- Half of the fixed ring between the two lowest smooth discs of a vacuum pump. Moving disc faces drag gas along it and compress it toward 3 mbar.
- Height 0 is the flange on which it stands. The next stator stands on it at 6.9 mm, held to 0.02 mm.
- Discs: 104 mm across, 2.5 mm thick, undersides at 0.3 and 7.2 mm. They turn anticlockwise from above at 1,010 Hz and lift slightly at speed.
- The drum between the discs is 66 mm across.
- Gas path: inward under the upper disc, down beside the drum, outward over the lower disc and round its rim.
- A housing of 118.05 mm bore encloses both halves. They may lie at any angle.
- The rotor is already in place, so the halves come in from the side.
- Two a pump, 4,000 a year.

The discs run within half a millimetre of this part, so it needs flat faces and a true height. I mill it from 6061-T6 plate.

Each face has spiral channels, 14 to the full ring. An even number makes both halves alike. The spirals have opposite hands, so one rotation drags gas inward on top and outward beneath. Channels are 1.2 mm deep on top and 1 mm beneath, because the gas has thickened by then. The walls between them are 1.5 mm thick and about 41 mm long, and a 1.5 mm web parts the two faces.

The lower disc turns in a room 3.2 mm high, with 0.4 mm above it at rest for its lift. The room is 114 mm across, which leaves 5 mm beyond the disc's rim for gas to turn down.

The 69 mm bore leaves a 1.5 mm passage beside the drum. Outside, 118 mm fits the housing with 0.025 mm a side.

The model, in build123d:

```python
"""Lower drag half."""

from build123d import *

UP = (Align.CENTER, Align.CENTER, Align.MIN)
RING_BORE_R = 57
NEST_R = 59
CHANNELS = ((0.8, 1), (1.2, 1.5), (2, 2.5))  # depth of the spirals under and over each disc
DISC_T = 2.5
DRAG_WEB = 1.5
DRAG_BORE_R = 34.5
DRAG_GAP, GAP_OVER = 0.3, 0.4  # at rest; a running disc lifts
DISC_ROOM_H = DRAG_GAP + DISC_T + GAP_OVER
VANES, VANE_T, VANE_R, VANE_OFFSET, VANE_START, VANE_SWEEP = 14, 1.5, 41, 17, 60, 55
OUTWARD, INWARD = 1, -1  # the hand of the spirals over and under a disc
TOP_CHANNELS = [under for under, _ in CHANNELS[1:]] + [0]
DRAG_H = [DISC_ROOM_H + over + DRAG_WEB + top for (_, over), top in zip(CHANNELS, TOP_CHANNELS)]


def turned(section):
    with BuildPart() as body:
        with BuildSketch(Plane.XZ):
            Polygon(*section, align=None)
        revolve(axis=Axis.Z)
    return body.part


def ring(inner, outer, low, high):
    return turned([(inner, low), (outer, low), (outer, high), (inner, high)])


def vane(hand, width=VANE_T):
    """One wall between spiral channels; the disc drags the gas anticlockwise along it."""
    with BuildSketch() as wall:
        with BuildLine(mode=Mode.PRIVATE):
            path = CenterArc((-VANE_OFFSET, 0), VANE_R, hand * VANE_START, hand * VANE_SWEEP)
        SlotArc(path, width)
    return wall.sketch


def spirals(hand, low, depth):
    """The channels that face one side of a drag disc."""
    wall = vane(hand)
    with BuildPart() as channels:
        with BuildSketch(Plane.XY.offset(low)):
            Circle(RING_BORE_R)
            with PolarLocations(0, VANES):
                add(wall, mode=Mode.SUBTRACT)
        extrude(amount=depth)
    return channels.part


def make_drag_stator(stage):
    """Half of the wall and roof round one disc. Gas runs inward on its top and outward beneath, at whatever angle it lies."""
    top = TOP_CHANNELS[stage]
    with BuildPart() as half:
        add(ring(DRAG_BORE_R, NEST_R, 0, DRAG_H[stage]))
        Cylinder(RING_BORE_R, DISC_ROOM_H, align=UP, mode=Mode.SUBTRACT)
        add(spirals(OUTWARD, DISC_ROOM_H, CHANNELS[stage][1]), mode=Mode.SUBTRACT)
        if top:
            add(spirals(INWARD, DRAG_H[stage] - top, top), mode=Mode.SUBTRACT)
        split(bisect_by=Plane.YZ)
    return half.part


lower_drag, middle_drag, upper_drag = map(make_drag_stator, range(len(DRAG_H)))

result = lower_drag
```
